- One of two guides that steer a hand-fitted lithium battery down onto its plug and stop it rocking. A shelf carries its weight.
- Datum: the guide's mid-height on the screw line of an upright's inner face. Two M4 screws come through the upright, 61.5 mm above and below.
- The battery's side passes 19 mm from that face. Two touching ribs stand on it, each 2.5 mm thick and 130 mm long with pointed ends: the front one 8 mm high, the rear one 4 mm. Their joint lies 23 mm behind the screw line.
- The battery must not go in back to front.
- A cross bar fixes to the guide's front, 19.5 mm ahead of the screw line, by two small screws 10 mm above and below the datum and 7 mm from the upright.
- The battery weighs about 3 kg and is often dropped in carelessly. The material must resist burning.
- Make 1,200 a year.

A stepped slot does both jobs. Its full width of 5.6 mm is shallow, for the low rib; only the front half is deep enough for the 8 mm rib. Turned round, the battery's high rib meets the shallow half and stops. Each rib has 0.5 mm below its tip. Both ends of the slot flare by 2.7 mm a side over 10 mm, so a roughly aimed battery finds its way.

The slot, bosses and draft make this a moulding, and 1,200 a year can carry the tool. PC-ABS V0 gives toughness and flame resistance.

The body is 139 mm long, 56 mm deep and 18 mm thick, which leaves 1 mm to the battery's side. It is hollow from the upright's side with walls of about 2.5 mm. Two bosses are tapped M4 for the upright's screws. A side core forms the two pilot holes for the bar.

CAD program (FreeCAD, mm):

```python
"""Battery guide. z = 0 lies on the upright; x runs rearward, with the datum's screw line at x = 33.5, and y is the height from the guide's middle."""

import FreeCAD as App
import Part
from FreeCAD import Vector
from math import radians, tan

CORE = {3: 2.5, 4: 3.3, 5: 4.2, 6: 5, 8: 6.8, 10: 8.5, 12: 10.2}
TAPPING_PILOT = 2.4
UPRIGHT_X = 168
UPRIGHT_Y = 33.5
UPRIGHT_W = 30
UPRIGHT_IN = UPRIGHT_X - UPRIGHT_W / 2
PACK_W = 268
PACK_Y = 56.5
PACK_RIB_T = 2.5
FRONT_RIB, BACK_RIB = 8, 4  # the battery's two ribs differ in height, so it goes in one way round only
GUIDE_FRONT, GUIDE_BACK, GUIDE_T, GUIDE_SCREWS = 14, 70, 18, (297, 420)
GUIDE_PITCH = GUIDE_SCREWS[1] - GUIDE_SCREWS[0]
GUIDE_L = GUIDE_PITCH + 16
GUIDE_THREAD, GUIDE_CORE, GUIDE_PLAY, GUIDE_FLARE, GUIDE_FLARE_L = 11, 13.5, 0.5, 3, 10
BAR_SCREW_X = 146
BAR_SCREW_Z = 10
BAR_PILOT = 8
DRAFT = 1  # on the moulded pieces
X = Vector(1, 0, 0)
Z = Vector(0, 0, 1)


def grown(points, by):
    """The corners of an anticlockwise polygon with each side moved outward."""
    found = []
    for a, b, c in zip(points[-1:] + points[:-1], points, points[1:] + points[:1]):
        u, v = (b - a).normalize(), (c - b).normalize()
        m, n = Vector(u.y, -u.x, 0), Vector(v.y, -v.x, 0)
        found.append(b + (m + n) * (by / (1 + m.dot(n))))
    return found


def slab(points, start, end, taper=0):
    """A polygon extruded from z = start to end; taper narrows it by so many degrees a side."""
    top = grown(points, -(end - start) * tan(radians(taper)))
    wires = []
    for corners, z in ((points, start), (top, end)):
        corners = [Vector(p.x, p.y, z) for p in corners]
        wires.append(Part.makePolygon(corners + corners[:1]))
    return Part.makeLoft(wires, True, True)


def rounded(w, h, r, at, z):
    """A rectangle with round corners, centred on at."""
    x, y = w / 2 - r, h / 2 - r
    cx, cy = at
    edges = []
    for start, end, centre, angle in (
        ((-x, -y - r), (x, -y - r), (x, -y), 270),
        ((x + r, -y), (x + r, y), (x, y), 0),
        ((x, y + r), (-x, y + r), (-x, y), 90),
        ((-x - r, y), (-x - r, -y), (-x, -y), 180),
    ):
        edges.append(Part.makeLine(Vector(cx + start[0], cy + start[1], z), Vector(cx + end[0], cy + end[1], z)))
        edges.append(Part.makeCircle(r, Vector(cx + centre[0], cy + centre[1], z), Z, angle, angle + 90))
    return Part.Wire(edges)


def rounded_slab(w, h, r, at, start, end, taper):
    """A rounded rectangle extruded from z = start to end; taper narrows it by so many degrees a side."""
    inset = (end - start) * tan(radians(taper))
    return Part.makeLoft([rounded(w, h, r, at, start), rounded(w - 2 * inset, h - 2 * inset, r - inset, at, end)], True, True)


def boss(at, along, d, length, taper=0):
    """A cylinder from a point; taper narrows it by so many degrees a side."""
    if taper:
        return Part.makeCone(d / 2, d / 2 - length * tan(radians(taper)), length, at, along)
    return Part.makeCylinder(d / 2, length, at, along)


GUIDE_SLOT = 2 * PACK_RIB_T + 0.6


def guide_slots(grow=0):
    """The stepped slot for both ribs and its deep half for the front one, each with the height of its floor. Both ends are flared."""
    def slot(front, back, flare):
        end, neck = GUIDE_L / 2 + 1, GUIDE_L / 2 - GUIDE_FLARE_L
        corners = ((front - GUIDE_FLARE, -end), (back + flare, -end), (back, -neck), (back, neck), (back + flare, end), (front - GUIDE_FLARE, end), (front, neck), (front, -neck))
        return [Vector(x, y, 0) for x, y in corners]

    front, floor = PACK_Y - GUIDE_SLOT / 2 - grow, UPRIGHT_IN - PACK_W / 2 - GUIDE_PLAY - grow
    return (slot(front, PACK_Y + GUIDE_SLOT / 2 + grow, GUIDE_FLARE), floor - BACK_RIB), (slot(front - 0.1, PACK_Y + GUIDE_PLAY + grow, GUIDE_FLARE), floor - FRONT_RIB)


def guide_room(depth, wall):
    room = rounded_slab(depth - 2 * wall, GUIDE_L - 2 * wall, 1, (GUIDE_FRONT + depth / 2, 0), 0, GUIDE_T - wall, DRAFT / 2)
    for slot, floor in guide_slots(wall):
        room = room.cut(slab(slot, floor, GUIDE_T, -DRAFT))
    for k in (1, -1):
        room = room.cut(boss(Vector(UPRIGHT_Y, k * GUIDE_PITCH / 2, 0), Z, 9, GUIDE_T, -DRAFT / 2))
        room = room.cut(rounded_slab(4, 8, 1, (UPRIGHT_Y, k * (GUIDE_L / 2 - wall)), 0, GUIDE_T, -DRAFT / 2))
        room = room.cut(rounded_slab(16, 5, 1, (GUIDE_FRONT + 2, k * BAR_SCREW_Z), 3.5, GUIDE_T, -DRAFT / 2))
    return room.removeSplitter()


tapped = True

depth, wall = GUIDE_BACK - GUIDE_FRONT, 2.5
part = rounded_slab(depth, GUIDE_L, 3, (GUIDE_FRONT + depth / 2, 0), 0, GUIDE_T, DRAFT / 2)
part = part.makeChamfer(1, [e for e in part.Edges if e.CenterOfMass.z > GUIDE_T - 0.01])
for slot, floor in guide_slots():
    part = part.cut(slab(slot, floor, GUIDE_T, -DRAFT))
part = part.cut(guide_room(depth, wall))
for k in (1, -1):
    at = Vector(UPRIGHT_Y, k * GUIDE_PITCH / 2, 0)
    part = part.cut(boss(at, Z, CORE[4] - 0.1, GUIDE_T - wall, DRAFT / 2))
    if tapped:
        part = part.cut(boss(at, Z, 4, GUIDE_THREAD))
        part = part.cut(boss(at, Z, CORE[4], GUIDE_CORE))
    part = part.cut(boss(Vector(GUIDE_FRONT, k * BAR_SCREW_Z, UPRIGHT_IN - BAR_SCREW_X), X, TAPPING_PILOT, BAR_PILOT))

result = part.removeSplitter()
Part.show(result)
```
